Water dripping on a gallery robot must not get in where its two side shells and its rear cover lie on the roof, or down their screws. Measured forward from the roof's rear edge and sideways from its centre line, the roof is 139 mm wide each way; the shells' flanges cover it from 112 mm outward and end 334 mm forward, with M4 screws 122 mm out at 42, 172 and 292 mm, and the cover's flange reaches 40 mm forward up to 57 mm out, and only 7 mm from there to the shells, with M4 screws 40 mm out at 30 mm. Rubber plugs close four 13 mm holes in the roof under the shells, 122 mm out at 87 and 322 mm. The roof will have a recess, cut to the seal's outline, that leaves 2 mm under the flanges; the covers come off for service, and 20 seals are needed a year.

There are two ways in: under the flanges' edges, and down the screw holes. Separate strips and washers would leave butt joints at the rear corners, just where shells and cover meet. So I cut one U-shaped piece from self-adhesive closed-cell foam.

At 3 mm thick it is squeezed by a third in the 2 mm gap, which closes it without bowing the flanges. The band is only 6 mm wide to keep that force low. It runs from 131 to 137 mm out, 2 mm inside the roof's edge, and along the rear edge, and ends 335 mm forward, just past the shells.

From the band a 12 mm wide tab reaches to each of the eight screws and ends round it. An M4 thread is at most 3.98 mm across, so in a 4 mm hole the foam would barely touch it and drips could follow the thread's groove down. The holes are therefore 3 mm, about the size of the thread's root, so that the foam hugs the threads and reaches into the groove.

The adhesive holds the seal in the roof's recess while covers come and go.

The part in FreeCAD (millimetres):

```python
"""Roof seal. The roof's rear edge is at y = 222 and forward is -Y; x = 0 is the centre line, and z = 0 the seal's underside."""

import FreeCAD as App
import Part
from FreeCAD import Vector

TUB_SIDE_SPAN = (-160, 277)
GASKET_GAP = 1
SEAL_T = 3
SHELL_ENDS = [(270, *TUB_SIDE_SPAN), (296, *TUB_SIDE_SPAN), (350, -156, 277), (400, -136, 277), (450, -114, 277), (480, -112, 268), (508, -112, 246), (526, -112, 222), (535, -112, 222)]
SHELL_SCREWS = [(122, y) for y in (-70, 50, 180)]
SHELL_STEP = 0.2
ROOF_ENDS = (-122, 222)
ROOF_BAND, ROOF_BAND_X, ROOF_TAB = 6, 131, 12  # the roof seal's width, its inner edge, and its tabs round the screws
TAIL_SCREWS = [(x, 192) for x in (-40, 40)]
Z = Vector(0, 0, 1)
SIDES = (1, -1)


def rod(at, way, diameter, length):
    return Part.makeCylinder(diameter / 2, length, at, way)


def tab_face(at, angle, length, radius):
    sides = Part.makePolygon([Vector(0, -radius, 0), Vector(length, -radius, 0), Vector(length, radius, 0), Vector(0, radius, 0)])
    end = Part.Arc(Vector(0, radius, 0), Vector(-radius, 0, 0), Vector(0, -radius, 0)).toShape()
    face = Part.Face(Part.Wire(sides.Edges + [end]))
    face.Placement = App.Placement(Vector(*at, 0), App.Rotation(Z, angle))
    return face


def roof_seal_outline(grow, half, rear):
    """A band under each side shell and one under the rear cover, with a tab round each of their screws."""
    front, inner, last = SHELL_ENDS[-1][1] + SHELL_STEP - GASKET_GAP, ROOF_BAND_X - grow, ROOF_ENDS[1] - ROOF_BAND - grow
    tabs = [((side * x, y), 90 - side * 90, ROOF_BAND_X - x) for side in SIDES for x, y in SHELL_SCREWS] + [(at, 90, last + grow - at[1]) for at in TAIL_SCREWS]
    corners = [(-half, front), (-inner, front), (-inner, last), (inner, last), (inner, front), (half, front), (half, rear), (-half, rear)]
    band = Part.Face(Part.makePolygon([Vector(x, y, 0) for x, y in corners + corners[:1]]))
    return [band] + [tab_face(at, angle, length, ROOF_TAB / 2 + grow) for at, angle, length in tabs]


def slab(outline, z0, z1):
    solids = [face.translated(Z * z0).extrude(Z * (z1 - z0)) for face in outline]
    return solids[0].multiFuse(solids[1:]).removeSplitter()


def deck_taps():
    return [(side * x, y) for side in SIDES for x, y in SHELL_SCREWS] + TAIL_SCREWS


seal = slab(roof_seal_outline(0, ROOF_BAND_X + ROOF_BAND, ROOF_ENDS[1]), 0, SEAL_T)
seal = seal.cut([rod(Vector(x, y, 0), Z, 3, SEAL_T) for x, y in deck_taps()])  # about an M4 thread's root, so the foam hugs the screws

result = seal
Part.show(result)
```
